Two of these cross each bedside cabinet just under its top, one at the front and one at the rear: 4,000 a year. Both should be the same piece.

Take the middle of the edge that faces the other rail as zero. The cabinet walls are 513 mm apart, with recesses 6 mm deep and 22 mm high. A bar 38 mm wide joins the two rails at each end, flush with the rail's end; its tenon is 7 mm thick, 21 mm long and full width, at mid-height.

The top is pulled down by four 4 x 35 mm countersunk screws a rail, driven from below, 65 and 195 mm to either side and 15 mm from zero. They should reach 13 mm into the top. The front rail's outer edge, 56 mm from zero, stops the closing drawer. Lifting the cabinet by its top, with drawer and cubby full, puts about 35 N on each screw.

One piece can serve at front and rear because its holes and mortises are symmetrical about the middle. Turned end for end, it fits the other place.

It is maple, hard enough for a drawer front to close against, sawn to 525 x 56 x 22 mm. The length fills both wall recesses. The 22 mm thickness fills their height and leaves 35 - 22 = 13 mm of each screw for the top.

The mortises are open at the ends, 7.2 mm high and 22 mm deep, so the tenons have room for glue. Their round inner ends lie past the tenon's width and need no squaring.

The screw holes are 4.5 mm, so the threads pass freely and the heads draw the top down. They are countersunk at 90° from below to 8 mm, which leaves nothing for the drawer's contents to catch on.

The part in CadQuery (millimetres):

```python
"""Top rail."""

import cadquery as cq

WIDTH = 559
FIT = 0.2  # play in glued joints
OVERHANG = 5
SIDE_T = 18
OPENING = WIDTH - 2 * OVERHANG - 2 * SIDE_T
DADO_DEEP = 6
RAIL_L = OPENING + 2 * DADO_DEEP
FRAME_T = 22
RAIL_W, RUNNER_W = 56, 38
TENON_T, TENON_L = 7, 21
MORTISE_W, MORTISE_DEEP = TENON_T + FIT, TENON_L + 1
TOP_SCREW_X, TOP_SCREW_IN = (-195, -65, 65, 195), 15  # along the rail, and from its inner edge
SCREW_D = 4
SCREW_HOLE_D = 4.5
TOP_RAIL_HOLES = [(x, TOP_SCREW_IN) for x in TOP_SCREW_X]
FROM_EDGE = (True, False, False)


def frame_rail(width):
    """A rail with an open mortise at each end of its inner edge, which lies on y = 0."""
    mortises = (
        cq.Workplane("XZ")
        .pushPoints([(-RAIL_L / 2, FRAME_T / 2), (RAIL_L / 2, FRAME_T / 2)])
        .slot2D(2 * RUNNER_W + MORTISE_W, MORTISE_W)
        .extrude(-MORTISE_DEEP)
    )
    return cq.Workplane("XY").box(RAIL_L, width, FRAME_T, centered=FROM_EDGE).cut(mortises)


result = (
    frame_rail(RAIL_W)
    .copyWorkplane(cq.Workplane("YX"))  # facing down, with local x along y
    .pushPoints([(y, x) for x, y in TOP_RAIL_HOLES])
    .cskHole(SCREW_HOLE_D, 2 * SCREW_D, 90)
)
```
